The upper end of a sliding tube in an exoskeleton's leg needs a guide that also houses its sprung locking pin. The sliding tube is 25 mm outside and bored to 21.4 mm for 33 mm from its end; it runs inside a tube of 26 mm bore. With the leg at its longest, the guide bears about 2 kN sideways.

The locking pin lies across the tube, 24 mm below its end. The pin's flange is 8 mm in diameter, and the flange's outer face rests 9.9 mm from the tube's axis. A tail reaches 10.2 mm inward from that face, with a spring of 7 mm outside diameter round it. When pressed, the pin must move 7.7 mm and then stop solidly. Every gram on the leg counts, and the joint runs dry.

One turned acetal piece can be bearing, spring housing and stop together. Its head is 25.7 mm across and 6 high, so it runs in the 26 mm bore with 0.15 mm a side and keeps the aluminium tubes apart. Its straight part is 5 mm high, so at 2 kN it sees about 16 MPa.

The stem is 21.49 mm in diameter and 32 long, pressed 0.09 mm tight into the tube, so no screw is needed. A blind cross bore of 8.2 mm takes the pin's flange and the spring. Its floor lies 8 mm beyond the axis: there the tail lands after exactly 7.7 mm of travel, before the spring can be crushed.

To save weight I bore the head end 14 mm wide and 22 deep. That leaves 3.9 mm of material above the cross bore, the same as below it. The edges have 1 mm chamfers for pressing in and for sliding.

CAD program (build123d, mm):

```python
"""Guide plug."""

from build123d import *

INNER_D = 25
WALL = 2
EDGE = 1  # chamfer of the stem's tip and of the head's top
TIGHT, SKIMMED = 0.09, 0.4  # the guide plug is pressed into a tube's end that is bored true
PLUG_D, PLUG_HEAD, PLUG_L, LOCK_AT, PLUG_HOLLOW = 25.7, 6, 32, 24, (14, 22)
LOCK_BORE = 8.2
LOCK_FLOOR = 8
UP = (0, 0, 1)


def half_section(points, plane=Plane.XZ):
    """The face (radius, height) that a round piece is revolved from."""
    return plane * Face(Wire.make_polygon(points))


def rod(d, centre, way, length=50):
    """What a drill takes out: a cylinder about its middle."""
    return Solid.make_cylinder(d / 2, length, Plane(Vector(centre) - Vector(way) * (length / 2), z_dir=way))


def plug_profile():
    r = (INNER_D + SKIMMED + TIGHT) / 2 - WALL
    return [(r - EDGE, -PLUG_L), (r, EDGE - PLUG_L), (r, 0), (PLUG_D / 2, 0), (PLUG_D / 2, PLUG_HEAD - EDGE), (PLUG_D / 2 - EDGE, PLUG_HEAD)]


with BuildPart() as plug:
    revolve(half_section([(0, -PLUG_L), *plug_profile(), (0, PLUG_HEAD)]), Axis.Z)
    add(rod(PLUG_HOLLOW[0], (0, 0, PLUG_HEAD), UP, 2 * PLUG_HOLLOW[1]), mode=Mode.SUBTRACT)
    add(rod(LOCK_BORE, (15 - LOCK_FLOOR, 0, -LOCK_AT), (1, 0, 0), 30), mode=Mode.SUBTRACT)

result = plug.part
```
